The top of a robot's column holds a small circuit board and a service opening in its back. Design the removable cap over both. It sees workshop dust and the odd push from a hand.

Coordinates: x forward from the waist axis, y sideways, z above the floor. The visible column is 110 mm wide, with its front at x = -25 and its back at x = -160 at z = 346, leaning to -152 at z = 456. Those are the places at y = 0: from there the front and back faces each slope inward by 1.5° toward the sides, and the upright corners have a 12 mm radius. The cap continues that skin behind and above a line from (x -128, z 347) to (-76, 455). There the casting is set in by 3.6 mm, with M4 threads in its sides, y = ±51.4, at (x, z) = (-94, 438), (-107, 411) and (-120, 384).

A round neck of 106 mm, axis at z = 420, leaves through the front. The board's top is at z = 465.6. Two lamps at x = -85, y = ±7 show through bought light pipes with a 3.8 mm shank, 18 mm long under the head. Stay below z = 540. We build 100 arms a year.

This cap needs raised seats on the inside of its side walls, which a formed sheet can't give, and 100 a year is few for a mould. So it is printed in tough resin, crown up, with the support marks inside, then painted.

The wall is 3 mm, which leaves 0.6 mm to the set-in casting. Six round pads, 10 mm across, fill that gap at the screws, so tightening doesn't pull the wall in. Their 5 mm holes allow for printing error.

The crown's top is at z = 486. An 18 mm light pipe then ends at 468, 2.4 mm above the board. The crown rounds down over 30 mm at the sides, 26 at the back and 10 at the front. An arch of 108 mm diameter in the front wall clears the neck by 1 mm, so the cap lifts straight off.

The part in build123d (millimetres):

```python
"""Head cover."""

import math
from build123d import *

SHOULDER_Z = 420            # shoulder axis above the floor
DRAFT = 1.5                 # the usual draft of the sand castings
COVER_WALL = 3
CLEARANCE = {2.5: 2.9, 3: 3.4, 4: 4.5, 5: 5.5, 6: 6.6, 8: 9}
COLUMN_WAIST = [(208, -150, -25, 55), (235, -151, -25, 55), (262, -153, -25, 55), (290, -156, -25, 55), (318, -160, -25, 55), (346, -160, -25, 55)]
COLUMN_HEAD = (456, -152, -25, 55)
COLUMN_CORNER = 12
DECK_Z = 458
CAP_CROWN = (30, 26, 10)                            # its rounding at the sides, the back and the front
CAP_EDGE = [(-128, 347), (-76, 455)]                # slanted edge of the head cover's sides
CAP_SCREWS, CAP_GAP, LAMPS = [(-94, 438), (-107, 411), (-120, 384)], 0.6, [(-85, -7), (-85, 7)]
LAMP_D = 4
HUB_NECK = 106


def disc(d, *points):
    with BuildSketch() as s:
        with Locations(*(points or [(0, 0)])):
            Circle(d / 2)
    return s.sketch


def outline(*corners):
    """A polygon; a third number rounds that corner."""
    with BuildSketch() as s:
        with BuildLine():
            Polyline(*[c[:2] for c in corners], close=True)
        make_face()
        for c in corners:
            if len(c) > 2 and c[2]:
                fillet(s.vertices().sort_by_distance((c[0], c[1], 0))[0], c[2])
    face = s.sketch.face()
    return Sketch([face if face.normal_at().Z > 0 else -face])


def prism(sketch, z0, z1, draft=0, plane=Plane.XY, edge=0):
    """The sketch from z0 to z1. With draft it narrows toward z1; edge rounds that end."""
    with BuildPart() as p:
        for face in sketch.faces():
            face = face if (face.normal_at().Z > 0) == (z1 > z0) else -face
            extrude(plane.offset(z0) * face, amount=abs(z1 - z0), taper=draft)
        if edge:
            fillet([e for e in p.edges() if abs(plane.to_local_coords(e.center()).Z - z1) < 0.01], edge)
    return p.part


def lofted(sections, ruled=False):
    with BuildPart() as p:
        loft(list(sections), ruled=ruled)
    return p.part


def cut(*tools):
    for tool in tools:
        add(tool, mode=Mode.SUBTRACT)


def column_section(z, back, front, half, inset=0, corner=COLUMN_CORNER):
    """Both ends lean away from the parting at y = 0."""
    lean, r = half * math.tan(math.radians(DRAFT)), corner - inset
    back, front, half = back + inset, front - inset, half - inset
    return Pos(0, 0, z) * outline((back, 0), (back + lean, -half, r), (front - lean, -half, r), (front, 0), (front - lean, half, r), (back + lean, half, r))


def cap_zone(grow=0):
    """Where the head cover lies, seen from the side."""
    (x0, z0), (x1, z1) = CAP_EDGE
    return outline((-200, z0 - grow), (x0 + grow, z0 - grow, 8 + grow), (x1 + grow, z1 - grow, 10 - grow), (0, z1 - grow), (0, 520), (-200, 520))


def head_body(inset):
    return lofted(column_section(*row, inset) for row in (COLUMN_WAIST[-1], COLUMN_HEAD))


def cap_body(wall):
    z, back, front, half = COLUMN_HEAD
    side, behind, ahead = CAP_CROWN
    rows = []
    for angle in (0, 18, 36, 54, 70, 82, 90):
        run, rise = 1 - math.cos(math.radians(angle)), math.sin(math.radians(angle))
        rows.append((z + (side - wall) * rise, back + (behind - wall) * run, front - (ahead - wall) * run, half - (side - wall) * run))
    with BuildPart() as p:
        add([head_body(wall), lofted(column_section(*row, wall) for row in rows)])
    return p.part


with BuildPart() as p:
    add(cap_body(0))
    cut(cap_body(COVER_WALL))
    add(prism(cap_zone(), -80, 80, plane=Plane.XZ), mode=Mode.INTERSECT)
    cut(prism(disc(HUB_NECK + 2, (0, SHOULDER_Z)), -43, 0, plane=Plane.YZ), prism(disc(LAMP_D, *LAMPS), DECK_Z, 520))
    for way in (1, -1):
        add(prism(disc(10, *CAP_SCREWS), way * (COLUMN_HEAD[3] - COVER_WALL - CAP_GAP), way * (COLUMN_HEAD[3] - 1), plane=Plane.XZ))
    cut(prism(disc(CLEARANCE[4] + 0.5, *CAP_SCREWS), -80, 80, plane=Plane.XZ))

result = p.part
```
